- Closes a low indoor sorting robot and carries its parked scoop. Datum: the surface it drives on, body centre; x right, y to the tail, mm.
- Lower shell: a 430 circle cut to 336 wide, corners R65. Its rim waves from z 42 at the corners to 71 over the wheels, 49 at the nose, 84 at the tail; a 2.5 high lip stands inside.
- Eight M4-tapped pillars, tops at z 96: (±148.7, −138.7), (±157.5, ±51), (±117.3, 167.5).
- Two 6 thick arms at y −53 and −113 swing through the top at x −144 to −64, lean 1.6 aft, and reach x 23 above it. The cover comes off over them.
- Four round rubber pads, 14 across and 14 high, 7 stems, lozenge feet 32 long (along y), 16 wide and 1 thick, at (±53, ±171), tops at z 134; 60 N each.
- Nose window: 266 wide, z 69 to 96.
- Three sensor brackets at −30°, 0° and 30°: screw pairs 18 apart, 181 from centre, z 106 (middle) and 108.3.
- 4,000 a year.

The wavy rim, pad seats and hanging sensor bosses belong in one piece, and 4,000 a year pays for an injection mould. ABS with a 2.5 mm wall and 1° draft suits it; only the window needs a slide.

The pads put the top at z 120. Ribs 1.4 mm thick and 4.5 mm high stiffen it, five across and two lengthways. Each pad sits in a 1 mm recess, with the wall thickened below to keep 2.5 mm under the round pad, where the load lands; the pointed ends of the recess leave 1.5 mm, and only 1.3 mm at the outer tips, where the shoulder begins to fall.

Eight pockets in the shoulder bring the screws down to the pillars. Their floors are 2.5 mm thick with 6.4 mm holes, so a shoulder screw can seat on the pillar and leave the plastic free of preload.

The arm slots run from x −149 to 32 and are 10 and 9 mm wide. Each leaves 2 mm behind its arm, against the 1.6 mm lean. Inside the rim, a rebate takes the shell's lip.

CAD program (build123d, mm):

```python
"""Top cover."""

from functools import cache
from math import atan2, cos, degrees, dist, radians, sin, sqrt, tan
from build123d import *

TURN_R, HALF_W, CORNER_R = 215, 168, 65  # nose and tail lie on the turning circle
WAIST_Z = 55
TOP_Z = 120
SHOULDER_R = 22
WALL = 2.5
DRAFT = 1
SEAM_Z, SEAM_GAP = 42, 0.4
LIP_H = 2.5
REBATE_INSET = 1.1
SIDE_SEAM = [(-162, SEAM_Z), (-115, 47), (-72, 57), (-36, 67), (0, 71), (36, 66), (72, 54), (108, 45), (140, SEAM_Z)]  # y, z
NOSE_SEAM = [(-128, SEAM_Z), (-64, 46), (0, 49), (64, 46), (128, SEAM_Z)]  # x, z
TAIL_SEAM, TAIL_NOTCH = [(39, 76), (95, 56), (150, SEAM_Z)], (32, 84)  # x, z of one half
WINDOW_TOP_Z, WINDOW_EDGE = 93, [(133, 96), (126, 85), (49, 79), (43, 69)]  # x, z of one half
POCKET_W, POCKET_INSET, POCKET_SIDE_Y, POCKET_NOSE_ANGLE, POCKET_TAIL_ANGLE = 11, 10.5, 51, 33, 55
ARM_Y, SLOT_W, SLOT_X = (-53, -113), (10, 9), (-149, 32)
SLOT_GAP_AFT = 2  # the loaded arms lean toward the tail
SLOT_CORNER_R = 1.5  # square at the hinge end, so that the arms clear the cover while the end buffer gives
PAD_X = 53
PAD_Y = 171
PAD_D = 14
PAD_FOOT_L = 36
PAD_FOOT_T = 1
PAD_STEM_D = 7
RIB_T, COVER_RIB_H, COVER_RIB_X, COVER_RIB_Y = 1.4, 4.5, (-100, 75), (-145, -83, -15, 55, 140)
TAPPING_PILOT_D = 2.3
TAPPING_BOSS_D = 5.8
HOUSING_HOLE_D = 6.4
CHASSIS_Z = 13
CHASSIS_T = 3
PILLAR_L = 80
DECK_Z = CHASSIS_Z + CHASSIS_T
POCKET_Z = DECK_Z + PILLAR_L + WALL
ARM_T = 6
RANGER_FOOT_Y = -181
RANGER_BRACKET_W = 36
RANGER_HANG = 19
RANGER_ANGLES, RANGER_Z = (-30, 0, 30), (89.3, 87, 89.3)  # three fans of 45 degrees overlap to 105, each clear of the pane's rim
UP = (Align.CENTER, Align.CENTER, Align.MIN)
SIDES = (-1, 1)
FAR = 300


def polar(length, angle, start=(0, 0)):
    return (start[0] + length * cos(radians(angle)), start[1] + length * sin(radians(angle)))


def heading(a, b):
    return degrees(atan2(b[1] - a[1], b[0] - a[0]))


def lean(height, angle=DRAFT):
    return height * tan(radians(angle))


def grid(x_pitch, y_pitch, centre=(0, 0)):
    return [(centre[0] + i * x_pitch / 2, centre[1] + k * y_pitch / 2) for i in SIDES for k in SIDES]


def swung(place, angle):
    return polar(dist((0, 0), place), heading((0, 0), place) + angle)


CORNER_AT = (HALF_W - CORNER_R, -sqrt((TURN_R - CORNER_R) ** 2 - (HALF_W - CORNER_R) ** 2))
HALF_POCKETS = [(*polar(CORNER_R - POCKET_INSET, -POCKET_NOSE_ANGLE, CORNER_AT), -POCKET_NOSE_ANGLE), (HALF_W - POCKET_INSET, -POCKET_SIDE_Y, 0),
                (HALF_W - POCKET_INSET, POCKET_SIDE_Y, 0), (*polar(TURN_R - POCKET_INSET, POCKET_TAIL_ANGLE), POCKET_TAIL_ANGLE)]
POCKETS = HALF_POCKETS + [(-x, y, 180 - angle) for x, y, angle in HALF_POCKETS]  # x, y and the way it opens
PILLARS = [(x, y) for x, y, _ in POCKETS]
PADS = grid(2 * PAD_X, 2 * PAD_Y)
RANGER_SCREWS = [(side * RANGER_BRACKET_W / 4, RANGER_FOOT_Y) for side in SIDES]


def outline(corners, plane=Plane.XY):
    """A closed sketch through corners (x, y) or (x, y, radius)."""
    points = [corner[:2] for corner in corners]
    if sum(a[0] * b[1] - a[1] * b[0] for a, b in zip(points, points[1:] + points[:1])) < 0:
        points.reverse()
    with BuildSketch(plane) as sketch:
        Polygon(*points, align=None)
        for x, y, radius in (corner for corner in corners if len(corner) == 3):
            fillet(sketch.vertices().sort_by_distance((x, y, 0))[0], radius)
    return sketch.sketch


def drill(places, d, start, end, plane=Plane.XY):
    """Round holes at places on a plane, from start to end along its normal."""
    with BuildSketch(plane.offset(start)) as holes:
        with Locations(*places):
            Circle(d / 2)
    extrude(holes.sketch, end - start, mode=Mode.SUBTRACT)


def cones(places, low_z, high_z, low_d, high_d, mode=Mode.ADD):
    """Drafted bosses or cored holes along z."""
    with Locations(*[(x, y, low_z) for x, y in places]):
        Cone(low_d / 2, high_d / 2, high_z - low_z, align=UP, mode=mode)


def rib(centre, length, width, root_z, tip_z, draft=0.5):
    """A drafted block with its full size at root_z."""
    with BuildPart() as piece:
        with BuildSketch(Plane((*centre, root_z), x_dir=(1, 0, 0), z_dir=(0, 0, tip_z - root_z))):
            Rectangle(length, width)
        extrude(amount=abs(tip_z - root_z), taper=draft)
    return piece.part


def body_plan(inset, plane):
    with BuildSketch(plane) as sketch:
        Circle(TURN_R - inset)
        Rectangle(2 * (HALF_W - inset), 2 * FAR, mode=Mode.INTERSECT)
        fillet(sketch.vertices(), CORNER_R - inset)
    return sketch.sketch


@cache
def below_seam(lift=0):
    """All that lies under the wavy seam between cover and lower shell."""
    def raised(points):
        return [(u, z + lift) for u, z in points]

    def close(left, right):
        Polyline(right, (FAR, right[1]), (FAR, -FAR), (-FAR, -FAR), (-FAR, left[1]), left)

    side, nose, tail = raised(SIDE_SEAM), raised(NOSE_SEAM), raised([TAIL_NOTCH] + TAIL_SEAM)
    with BuildPart() as piece:
        with BuildSketch(Plane.YZ):
            with BuildLine():
                Spline(*side, tangents=[(1, 0), (1, 0)])
                close(side[0], side[-1])
            make_face()
        extrude(amount=FAR, both=True)
        split(bisect_by=Plane.XZ.offset(-side[0][0]), keep=Keep.BOTTOM)
        split(bisect_by=Plane.XZ.offset(-side[-1][0]), keep=Keep.TOP)
        with BuildSketch(Plane.XZ.offset(-side[0][0])):
            with BuildLine():
                Spline(*nose, tangents=[(1, 0), (1, 0)])
                close(nose[0], nose[-1])
            make_face()
        extrude(amount=FAR + side[0][0], dir=(0, -1, 0))
        with BuildSketch(Plane.XZ.offset(-side[-1][0])):
            with BuildLine():
                slope = Spline(*tail[1:], tangents=[polar(1, heading(tail[1], tail[2])), (1, 0)])
                mirror(slope, Plane.YZ)
                Polyline((-tail[1][0], tail[1][1]), (-tail[0][0], tail[0][1]), *tail[:2])
                close((-tail[-1][0], tail[-1][1]), tail[-1])
            make_face()
        extrude(amount=FAR - side[-1][0], dir=(0, 1, 0))
    return piece.part


@cache
def cover_body(inset=0):
    """The cover's skin with its screw pockets, or a surface that lies inset within it."""
    with BuildPart() as piece:
        extrude(body_plan(inset - lean(WAIST_Z), Plane.XY), TOP_Z - inset, taper=DRAFT)
        fillet(piece.edges().group_by(Axis.Z)[-1], SHOULDER_R - inset)
        with BuildSketch(Plane.XY.offset(POCKET_Z - inset)):
            for x, y, angle in POCKETS:
                with Locations(polar(POCKET_INSET, angle, (x, y))):
                    SlotCenterToCenter(2 * POCKET_INSET, POCKET_W + 2 * inset, rotation=angle)
        pockets = extrude(amount=SHOULDER_R + 2 * WALL, mode=Mode.PRIVATE)
        for pocket in pockets.solids():
            add(pocket.draft(pocket.faces().sort_by(Axis.Z)[1:-1], Plane.XY.offset(POCKET_Z), -DRAFT), mode=Mode.SUBTRACT)
    return piece.part


def cover_rebate(grow=0):
    """The room for the shell's lip inside the cover's rim."""
    return cover_body(REBATE_INSET - grow) & below_seam(LIP_H + SEAM_GAP + grow)


def window_prism(grow=0):
    """The sensor window's outline, run out through the nose."""
    left = [(-x, z) for x, z in WINDOW_EDGE]
    with BuildPart() as piece:
        with BuildSketch(Plane.XZ.offset(FAR / 2)):
            with BuildLine():
                Polyline(*left, *WINDOW_EDGE[::-1])
                ThreePointArc(WINDOW_EDGE[0], (0, WINDOW_TOP_Z), left[0])
            make_face()
            if grow:
                offset(amount=grow)
        extrude(amount=FAR / 2, dir=(0, -1, 0))
    return piece.part


def pad_foot(plane, grow=0):
    """The rest pad's lozenge."""
    half_w, half_l = PAD_D / 2 + 2 + grow, PAD_FOOT_L / 2 + 2 * grow
    return outline([(half_w, 0, PAD_D / 2), (0, half_l, 1.5), (-half_w, 0, PAD_D / 2), (0, -half_l, 1.5)], plane)


ceiling = TOP_Z - WALL
with BuildPart() as ribs:
    for y in COVER_RIB_Y:
        add(rib((0, y), 2 * HALF_W, RIB_T, ceiling + 0.5, ceiling - COVER_RIB_H))
    for x, start in zip(COVER_RIB_X, (COVER_RIB_Y[2], COVER_RIB_Y[0])):
        add(rib((x, (start + COVER_RIB_Y[-1]) / 2), RIB_T, COVER_RIB_Y[-1] - start, ceiling + 0.5, ceiling - COVER_RIB_H))
    add(cover_body(WALL / 2), mode=Mode.INTERSECT)
with BuildPart() as piece:
    add(cover_body())
    add(cover_body(WALL), mode=Mode.SUBTRACT)
    add(below_seam(SEAM_GAP), mode=Mode.SUBTRACT)
    add(cover_rebate(), mode=Mode.SUBTRACT)
    add(ribs.part)
    add(window_prism(), mode=Mode.SUBTRACT)
    with BuildSketch(Plane.XY.offset(ceiling - COVER_RIB_H)):
        for y, width in zip(ARM_Y, SLOT_W):
            middle = y + ARM_T / 2 + SLOT_GAP_AFT - width / 2
            with Locations((sum(SLOT_X) / 2, middle)):
                SlotOverall(SLOT_X[1] - SLOT_X[0], width)
            with Locations((SLOT_X[0] + width, middle)):
                RectangleRounded(2 * width, width, SLOT_CORNER_R)
    extrude(amount=COVER_RIB_H + 2 * WALL, mode=Mode.SUBTRACT)
    for x, y in PADS:
        extrude(pad_foot(Plane((x, y, TOP_Z - PAD_FOOT_T)), 0.2), WALL, mode=Mode.SUBTRACT)
    cones(PADS, ceiling - PAD_FOOT_T, ceiling + 0.5, PAD_D, PAD_D + 6)
    drill(PADS, PAD_STEM_D, ceiling - 2 * PAD_FOOT_T, TOP_Z)
    drill(PILLARS, HOUSING_HOLE_D, POCKET_Z - WALL - 1, POCKET_Z + 1)
    for angle, z in zip(RANGER_ANGLES, RANGER_Z):  # bosses for the sensor brackets
        bosses = [swung(place, angle) for place in RANGER_SCREWS]
        cones(bosses, z + RANGER_HANG, ceiling + 0.5, TAPPING_BOSS_D, TAPPING_BOSS_D + 0.3)
        cones(bosses, z + RANGER_HANG, ceiling, TAPPING_PILOT_D + 0.1, TAPPING_PILOT_D - 0.15, Mode.SUBTRACT)

result = piece.part
```
